An engine model's timing belt has a fixed length, so a guide wheel on each side must press on its back and take up the slack. This part holds one such wheel on the crankcase. Two bosses with M2.5 threads stand 8 mm apart; from the lower one, the wheel's axis starts 24.5 mm up, beyond the upper boss, and 4 mm toward the belt. It must be able to move at least 5 mm further inward and be locked anywhere between. The wheel turns on a 4 mm shoulder screw that ends in 4 mm of M3 thread, and the belt runs 11 to 15 mm out from the bosses' faces. Allow 10 N of belt pressure. Left and right sides mirror each other; 800 pieces a year.

Swinging is the simplest adjustment here: the lower screw is the pivot and the upper one the clamp. The plate has a 2.7 mm hole below and, 8 mm from it, a curved slot 2.9 mm wide that allows 15 degrees. The wheel's axis is 24.8 mm from the pivot, so it moves 24.8 x 0.262 = 6.5 mm, more than the 5 mm asked.

It is laser cut from 4 mm 6061, drilled, tapped M3 and anodised. The 4 mm takes the whole thread of the wheel's screw. Belt pressure acts about 9 mm out from the plate, a moment of only 90 Nmm.

All holes go straight through and nothing is countersunk, so the same piece turned over serves the other side. The outline narrows from the two clamping holes toward the wheel, with rounded corners.

The part in FreeCAD (millimetres):

```python
"""Guide stand.

The origin is on the axis of the engine's crankshaft, not at the lower boss:
the lower hole is at x 20.5, y 38. Up is +y, and the belt lies toward -x.
"""

import math

import FreeCAD as App
import Part
from FreeCAD import Vector

CLEAR = {1.6: 1.8, 2: 2.2, 2.5: 2.7, 3: 3.2}
STAND_T = 4
IDLER_Y = 16.5
IDLER_Z = 62.5
STAND_SWING = 15


def polar(r, angle):
    return Vector(r * math.cos(math.radians(angle)), r * math.sin(math.radians(angle)), 0)


STAND_HOLES = [(20.5, 46), (20.5, 38)]


def outline(*corners):
    """A polygon; a corner's third number is its radius."""
    points = [Vector(x, y, 0) for x, y, _ in corners]
    arcs = []
    for i, (_, _, r) in enumerate(corners):
        point = points[i]
        back = (points[i - 1] - point).normalize()
        ahead = (points[(i + 1) % len(points)] - point).normalize()
        half = back.getAngle(ahead) / 2
        reach = r / math.tan(half)
        middle = point + (back + ahead).normalize() * (r / math.sin(half) - r)
        arcs.append((point + back * reach, middle, point + ahead * reach))

    edges = []
    for i, arc in enumerate(arcs):
        edges.append(Part.LineSegment(arcs[i - 1][2], arc[0]).toShape())
        edges.append(Part.Arc(*arc).toShape())
    return Part.Face(Part.Wire(edges))


(y, high), (_, low) = STAND_HOLES
stand = outline(
    (y - 3, low - 3.5, 2),
    (y + 3.5, low - 3.5, 2),
    (y + 6, high + 1, 4),
    (IDLER_Y + 3, IDLER_Z + 3.5, 1.5),
    (IDLER_Y - 3.5, IDLER_Z + 3.5, 1.5),
    (y - 4.5, high + 4, 10),
).extrude(Vector(0, 0, STAND_T))

holes = [
    Part.makeCylinder(CLEAR[2.5] / 2, STAND_T, Vector(y, low, 0)),
    Part.makeCylinder(3 / 2, STAND_T, Vector(IDLER_Y, IDLER_Z, 0)),
]

# the swing slot, an arc about the lower hole
inner = high - low - 2.9 / 2
outer = high - low + 2.9 / 2
start = 90
end = 90 - STAND_SWING
middle = 90 - STAND_SWING / 2
start_cap = polar(high - low, start) + polar(2.9 / 2, start + 90)
end_cap = polar(high - low, end) + polar(2.9 / 2, end - 90)
slot = Part.Face(Part.Wire([
    Part.Arc(polar(outer, start), polar(outer, middle), polar(outer, end)).toShape(),
    Part.Arc(polar(outer, end), end_cap, polar(inner, end)).toShape(),
    Part.Arc(polar(inner, end), polar(inner, middle), polar(inner, start)).toShape(),
    Part.Arc(polar(inner, start), start_cap, polar(outer, start)).toShape(),
])).extrude(Vector(0, 0, STAND_T))
slot.translate(Vector(y, low, 0))

result = stand.cut(holes).cut(slot)
Part.show(result)
```
